An operator turns this part by hand to let about 1 L/s of room air into a vacuum pump when the load is damp, and turns it back to shut the air off. It screws onto an upright stainless stem with a 3 mm bore; counted down from the stem's tip, a shoulder at 1.5 mm carries an O-ring of 9 mm bore and 2 mm cord, an M16 × 1 thread runs from 4 to 8.5 mm, and a 19.9 mm land from 10.5 mm to the flange at 22.5 mm. In that land are a friction O-ring, 20.5 mm across before the knob goes on, and a 13 mm diameter groove from 15.5 to 21 mm, in which an M3 × 6 screw has to end the opening after two turns. The yearly number is 600.

The knob is cap, valve and handle at once. It is turned from 30 mm bar in aluminium 6061-T6, which needs no coating indoors. Dry, it can gall on the stainless thread, so the thread is greased before the knob goes on.

Its ceiling is 22 mm above the rim. It lands on the stem's tip, squeezes the seat ring to 1.5 mm, and leaves the rim 0.5 mm above the flange. A 20 mm bore, 12 mm deep, slides over the land; a 0.6 mm chamfer at its mouth guides the friction ring in.

Air enters by one 2.5 mm hole just under the ceiling. It is the narrowest place before the stem: 4.9 mm² × 0.2 L/s per mm² is about 1 L/s.

The stop screw's hole is 3 mm above the rim. From there the screw can rise 2 mm in its groove, two turns. The skirt wall is 3 mm, six pitches of M3. The grip is a knurled band of 28 mm diameter.

The part in CadQuery (millimetres):

```python
"""Ballast knob, upright, with z counted up from its rim; shut, the stem's tip is at z = 22. The knurled band is drawn plain."""

import cadquery as cq

KNOB_D = 28
KNOB_WAIST = 26
KNOB_H = 26
KNOB_BAND = 7
LAND_D = 20
KNOB_THREAD = 16
KNOB_PITCH = 1
KNOB_DEPTH = 22
KNOB_TAP = 19.5
KNOB_SKIRT = 12
KNOB_STOP = (0, 3)
KNOB_AIR, KNOB_AIR_D = (0, KNOB_DEPTH - 1.4), 2.5  # air inlet

KNOB = [(KNOB_D - 2, KNOB_H), (KNOB_D, KNOB_H - 1), (KNOB_D, KNOB_H - KNOB_BAND), (KNOB_WAIST, KNOB_H - KNOB_BAND - 1), (KNOB_WAIST, 0)]

knob = (
    cq.Workplane("XZ")
    .polyline([(0, KNOB_H), *[(d / 2, z) for d, z in KNOB], (0, 0)])
    .close()
    .revolve(360, (0, 0), (0, 1))
)
for d, depth in [(LAND_D, KNOB_SKIRT), (KNOB_THREAD, KNOB_TAP), (KNOB_THREAD - KNOB_PITCH, KNOB_DEPTH)]:
    knob = knob.cut(cq.Workplane("XY").circle(d / 2).extrude(depth))
knob = knob.faces("<Z").edges(cq.selectors.RadiusNthSelector(0)).chamfer(0.6)
for place, d in [(KNOB_AIR, KNOB_AIR_D), (KNOB_STOP, 3)]:
    knob = knob.cut(cq.Workplane("XZ").center(*place).circle(d / 2).extrude(-KNOB_D / 2))

result = knob
```
